Please design the cover that keeps a ball valve's stem from being blown out. It must hold with whatever drives the valve removed, at 10 bar. There are three valves in a unit, so 6,000 a year.

Datum: stem axis, on the valve's flat 42 mm square pad. The stem is 12 mm in diameter. Its 15.6 mm collar lies in the pad under a PTFE washer of the same diameter, whose top is 0.2 mm below the pad's face. The pad has two M4 threads for this part, 15 mm either side of the axis, and four M5 threads for the drive at ±12.73 by ±12.73 mm. The M4 screws are 8 mm long, with undercut countersunk heads 7.5 mm across and 1.4 mm high. A hand lever or an actuator lies flat on top, so nothing may stand proud. The stem's drive square begins 2 mm above the pad. Drips of coolant can reach it.

The load is the pressure on the stem: 1.0 MPa x π x 6² = 113 N. A flat plate of 2 mm stainless 316 fills the height up to the drive square. It is laser cut to the pad's 42 mm outline; the two screw holes are drilled and countersunk.

The centre hole is 12.5 mm. It clears the stem by 0.25 mm all round and still covers 1.5 mm of the collar and its washer. Taken as a beam between the two M4 screws, the plate sees 113 x 30/4 = 850 N·mm on the 29.5 mm of metal left beside the hole, about 43 MPa.

Those screws belong to the plate alone, so the stem stays held when the drive comes off. Their heads sink into 90 degree countersinks 1.1 mm deep, with a 0.9 mm land beneath, and leave the top flat. Four 5.5 mm holes let the drive's M5 screws through to the pad.

CAD program (FreeCAD, mm):

```python
"""Gland."""

from math import radians, sin

import FreeCAD as App
import Part
from FreeCAD import Vector

CLEAR = {3: 3.4, 4: 4.5, 5: 5.5, 6: 6.6}
FLUSH_HEAD = {3: 5.6, 4: 7.5}
FLUSH_DEPTH = 1.1
STEM = 12
PAD_W = 42
PAD_SCREW = round(18 * sin(radians(45)), 2)
GLAND_T = 2
GLAND_SCREWS = [(-15, 0), (15, 0)]


gland = Part.makeBox(PAD_W, PAD_W, GLAND_T, Vector(-PAD_W / 2, -PAD_W / 2, 0))
corners = [e for e in gland.Edges if e.BoundBox.ZLength > GLAND_T / 2]
gland = gland.makeFillet(4, corners)

holes = [Part.makeCylinder((STEM + 0.5) / 2, GLAND_T)]
for x in (-PAD_SCREW, PAD_SCREW):
    for y in (-PAD_SCREW, PAD_SCREW):
        holes.append(Part.makeCylinder(CLEAR[5] / 2, GLAND_T, Vector(x, y, 0)))

head_r = FLUSH_HEAD[4] / 2
screw_r = head_r - FLUSH_DEPTH
for x, y in GLAND_SCREWS:
    holes.append(Part.makeCylinder(screw_r, GLAND_T, Vector(x, y, 0)))
    holes.append(
        Part.makeCone(screw_r, head_r, FLUSH_DEPTH, Vector(x, y, GLAND_T - FLUSH_DEPTH))
    )

gland = gland.cut(holes)

result = gland
Part.show(result)
```
